- Brings the grease point of a granulator's right rotor bearing up to where a grease gun can reach it.
- Datum: rotor axis; heights are above it.
- The bearing housing's hub ends at a height of 130 mm. In its top is a socket of 10.1 mm, 14 mm deep, with an M8 thread 15 mm deep below it, and then a 4 mm passage to the bearing.
- The housing's flange rises to 295 mm, with its face 21 mm behind the socket's centre. The gun has to couple above that edge.
- A hydraulic cylinder crosses overhead; its underside is at about 460 mm.
- On top sits a grease nipple with an M6 thread 5.5 mm long. It stands 10.5 mm high.
- The gun may push sideways, say with 100 N.
- Dust, indoors. 40 a year.

A nipple in the hub itself would sit in the hollow of the housing, well below the flange's edge. This pipe stands 161 mm out of the hub, which brings the nipple's head just over that edge and leaves about 160 mm for the gun under the cylinder.

The sideways push decides the foot. At a lever of 170 mm, 100 N give 17 N·m. An M8 thread with a 3 mm bore would see 17,000 / 21.3 = 800 N/mm² and break. So the 10 mm body goes 14 mm deep into the socket and takes the bending there, at 17,000 / 97 = 175 N/mm². The thread only holds, and draws the body's shoulder onto the socket's floor, which seals.

The bore is 3 mm, which still leaves 1.56 mm of wall at the thread's relief. The upper end is tapped M6, 8 mm deep.

Apart from two milled flats it is round, so I turn it, from free-cutting steel because of the threads and the long bore. At 187 mm the bore is 62 diameters long, so it is gun-drilled. The pipe is blackened.

A plain round pipe would give a spanner no hold, either to tighten its thread or to hold it while the nipple is screwed in. So it has two flats, 8 mm across and 10 mm long, that begin 15 mm below the top end. The tapped hole's core ends 11 mm down, and beside the bore the flats leave 2.5 mm of wall.

CAD program (build123d, mm):

```python
"""Grease pipe.

z runs up from the shoulder that sits on the socket's floor, 116 above the rotor's axis.
"""

import math
from build123d import *

PITCH = {4: 0.7, 5: 0.8, 6: 1, 8: 1.25, 10: 1.5, 12: 1.75, 16: 2, 20: 2.5}
GREASE_PIPE = (10, 3)
GREASE_STUD = (8, 12)
NIPPLE_THREAD = (6, 8)
GREASE_FLATS = (8, 10, 15)  # for a spanner: across, length, distance below the top end
GREASE_PIPE_L = {"Grease pipe": 175, "Long grease pipe": 243}  # the long one is for the left bearing, and is not made here
LOW = (Align.CENTER, Align.CENTER, Align.MIN)
DOWN = (0, 0, -1)
CUT = Mode.SUBTRACT


def outline(corners):
    if sum(a[0] * b[1] - a[1] * b[0] for a, b in zip(corners, [*corners[1:], corners[0]])) < 0:
        corners = corners[::-1]
    with BuildSketch() as sketch:
        Polygon(*[c[:2] for c in corners], align=None)
        for corner in corners:
            if len(corner) > 2:
                fillet(sketch.vertices().sort_by_distance((*corner[:2], 0))[0], corner[2])
    return sketch.sketch


def aim(point, way):
    return Plane(origin=point, z_dir=way).location


def drill(points, way, diameter, depth):
    with Locations(*[aim(p, way) for p in points]):
        Cylinder(diameter / 2, depth, align=LOW, mode=CUT)


def tap(points, way, size, depth):
    """A blind thread; its core hole goes three pitches deeper."""
    drill(points, way, size, depth)
    drill(points, way, size - PITCH[size], depth + 3 * PITCH[size])


def lathe(profile, mode=Mode.ADD):
    revolve(Plane.XZ * outline(profile), Axis.Z, mode=mode)


def stud_flank(size, length):
    """A threaded end below z = 0, from its chamfer to its relief."""
    r, root, pitch = size / 2, size / 2 - 0.75 * PITCH[size], PITCH[size]
    return [(root, -length), (r, r - root - length), (r, -math.ceil(2 * pitch)), (root, -math.ceil(2 * pitch)), (root, 0)]


length = GREASE_PIPE_L["Grease pipe"]

r, bore = (d / 2 for d in GREASE_PIPE)
with BuildPart() as pipe:
    lathe([(bore, -GREASE_STUD[1]), *stud_flank(*GREASE_STUD), (r, 0), (r, length), (bore, length)])
    tap([(0, 0, length)], DOWN, *NIPPLE_THREAD)
    across, high, below = GREASE_FLATS
    with Locations(*[(way * (across / 2 + r), 0, length - below - high) for way in (1, -1)]):
        Box(2 * r, 2 * r, high, align=LOW, mode=CUT)

result = pipe.part
```
